- Slides over the work beside the stylus of a roughness tester and is the height reference for the reading.
- Must work inside a 6 mm bore, and on ground or turned steel.
- Between ridges 2.5 mm apart it may sink 0.02 mm at most.
- Datum: the stylus axis, where it meets the work.
- Nose tube: 3.2 mm outside, axis 2.6 mm above the work, front end 2.2 mm ahead of the stylus. The skid is pushed on from the front and bonded.
- Stylus: head 1.2 mm across, already fitted by then, and standing 1 mm out below the tube. It moves up and down by 0.5 mm and must touch nothing.
- The tester may stand up to 2° out of level.
- Load: 0.33 N on the work, with 35 mm of rubbing per reading.
- 3,000 a year.

Rubbing on steel at every reading calls for a hard, smooth sole. The skid is turned from 440C, hardened, ground, hard chromed and polished.

Along its length the sole curves with a 48 mm radius. Between ridges 2.5 mm apart it sinks 2.5² / (8 x 48) = 0.016 mm when it lies level, inside the limit. The curve is revolved, so the piece is a slightly barrelled cylinder, 5.2 mm across and 8 mm long, which fits the 6 mm bore.

Its lowest point lies 2.9 mm from the front, 3.8 mm ahead of the stylus. The slot for the stylus begins 2.95 mm behind that point, where the sole has already risen 0.091 mm. The slot's edge therefore stays off flat work until the skid tilts by about 2.95 / 48 rad, or 3.5°.

Ridges 2.5 mm apart and a tilt of 2° set the length. The tilt moves the lowest point 48 x 0.035 = 1.68 mm. On a skid 6 mm long, with its lowest point 2 mm from the front, that is almost to the slot or to the front edge, and such a skid sinks about 0.05 mm instead of 0.02 mm. The 8 mm skid keeps at least 2.9 - 1.68 = 1.22 mm of sole on either side of the lowest point. When one ridge has just left the front edge, the next is 2.5 - 1.22 = 1.28 mm from the lowest point, so the skid sinks 1.28² / (2 x 48) = 0.017 mm at most, inside the limit.

The slot is 1.7 mm wide and open to the rear, because the skid has to slip past a stylus that is already in place. It leaves 0.25 mm each side of the head. A 3.25 mm bore, 3.5 mm deep, takes the nose and stops on its end.

CAD program (CadQuery, mm):

```python
"""Skid. Z runs back from the middle of its front end and Y points up, so the stylus meets the work at (0, -2.6, 6.7).

TIP_X and STYLUS_X are places along the tester; only their difference counts here.
"""

import cadquery as cq

TIP_X, SKID_L, SKID_D, SKID_R, SKID_CROWN, SKID_BORE_L = -87, 8, 5.2, 48, 2.9, 3.5  # long enough for ridges 2.5 apart at 2 degrees of tilt
NOSE_D = 3.2
GLUE = 0.05  # play of a bonded seat
STYLUS_X = -80.3
STYLUS_SLOT = 1.7


def crown(z):
    """The skid's sole as (r, z); it touches the work well ahead of the stylus slot."""
    return SKID_D / 2 - (z - SKID_CROWN) ** 2 / (2 * SKID_R), z


skid = (
    cq.Workplane("XZ")
    .lineTo(*crown(0))
    .threePointArc(crown(SKID_CROWN), crown(SKID_L))
    .lineTo(0, SKID_L)
    .close()
    .revolve(360, (0, 0), (0, 1))
    .faces(">Z")
    .workplane(origin=(0, 0, SKID_L))
    .hole(NOSE_D + GLUE, SKID_BORE_L)
)

# slips over the stylus, and shows as a notch on top
slot = (
    cq.Workplane("XZ", origin=(0, 0, SKID_L))
    .slot2D(2 * (SKID_L - (STYLUS_X - TIP_X)) + STYLUS_SLOT, STYLUS_SLOT, 90)
    .extrude(SKID_D, both=True)
)

result = skid.cut(slot)
```
